This is the front face of a drone's camera yoke, whose rear face stands 36 mm behind it. From the roll axis, x sideways and z up, it meets an M4 shaft screw at (0, 0), an M3 stop at (0, −15), a roll servo's M3 standoffs at x 24 and 72, z −10.4 and −20.4, a pitch servo frame's M3 at x 65, z −104.5 and −114.5, and two 2 mm side webs at x −66.5 and −88 with 8 mm tabs at z −83, −101.5 and −120. A camera plate 110 mm wide turns between its arms about an axis at z −108 and reaches up to 78 mm above it; the yoke rolls 30° each way, and 1° more to its hard stop, beneath a plate at z 33 that is open from 58 to 82 mm on each side. The drive turns it with up to 3.3 N·m, and 40 are needed a year.

The cameras need a fork open below. A flat plate does it, cut by laser from 2 mm aluminium 6061-T6; stiffness comes from tying it to its partner 36 mm behind, so thicker metal isn't needed.

The arms' inner edges stand at x ±61, 6 mm clear of the camera plate. The bridge ends at z −28.5, 1.5 mm above the highest point that the camera plate can reach. The arms run down to z −136.5, past the pitch axis, to hold the servo frame and the webs.

Eight M3 standoffs join the two plates, four in each arm, near its corners. The webs' tabs sit in slots with 0.15 mm on each side, ready for glue.

The shoulders slope down and are rounded, so that at 30° of roll they stay 0.5 mm below the plate above them, and at the hard stop they rise 0.8 mm into its openings. Screw holes are 3.4 mm, with 4.5 mm for the shaft.

The model, in CadQuery:

```python
"""Yoke front plate, drawn flat from the roll axis: y here is the yoke's z, and the thickness runs forward along +z."""

import math
import cadquery as cq

CLEAR = {2: 2.4, 2.5: 2.9, 3: 3.4, 4: 4.5}  # ISO 273 clearance holes
PLATE = 2
YOKE_SIDE = [(0, 18, 14), (18, 7.5, 10), (38, 7, 40), (82, -8.5, 24), (95.5, -30, 30), (95.5, -136.5, 4), (61, -136.5, 4), (61, -45.5, 2), (36, -28.5, 2)]
YOKE_SCREWS = [(s * x, z) for s in (-1, 1) for x, z in ((67.5, -40), (89.5, -44.5), (89.5, -132), (67.5, -132))]
STOP_R = 15
MODULE = 1
SECTOR_TEETH = 62
PINION_TEETH = 20
MESH_ANGLE = -22
SERVO_SHAFT = 10
SERVO_SCREWS = [(SERVO_SHAFT + x, y) for x in (-24, 24) for y in (-5, 5)]  # 48 x 10
PITCH_DROP = 108
WEB_X, WEB_TABS, TAB_L = (-66.5, -88), (25, 6.5, -12), 8
MOUNT_X, MOUNT_T, MOUNT_SCREWS = 62.5, 5, (3.5, -6.5)


def polar(r, angle):
    return r * math.cos(math.radians(angle)), r * math.sin(math.radians(angle))


def both_sides(side):
    """The corners of a shape that is symmetric about x = 0, from those of one side."""
    return [*side, *((-x, y, r) for x, y, r in side[::-1] if x)]


def plate(corners, thickness=PLATE):
    """A plate with a polygonal outline through corners (x, y, radius)."""
    part = cq.Workplane("XY").polyline([c[:2] for c in corners]).close().extrude(thickness)
    for x, y, r in corners:
        if r:
            part = part.edges(cq.selectors.NearestToPointSelector((x, y, thickness / 2))).fillet(r)
    return part


PINION_AT = polar(MODULE * (SECTOR_TEETH + PINION_TEETH) / 2, MESH_ANGLE)
ROLL_SERVO_SCREWS = [(PINION_AT[0] + x, PINION_AT[1] + y) for x, y in SERVO_SCREWS]
PITCH_MOUNT_SCREWS = [(MOUNT_X + MOUNT_T / 2, z - PITCH_DROP) for z in MOUNT_SCREWS]

result = (
    plate(both_sides(YOKE_SIDE))
    .pushPoints(YOKE_SCREWS + PITCH_MOUNT_SCREWS + [(0, -STOP_R), *ROLL_SERVO_SCREWS])
    .circle(CLEAR[3] / 2)
    .cutThruAll()
    .pushPoints([(x, z - PITCH_DROP) for x in WEB_X for z in WEB_TABS])
    .rect(PLATE + 0.3, TAB_L + 0.3)
    .cutThruAll()
    .pushPoints([(0, 0)])
    .circle(CLEAR[4] / 2)
    .cutThruAll()
)
```
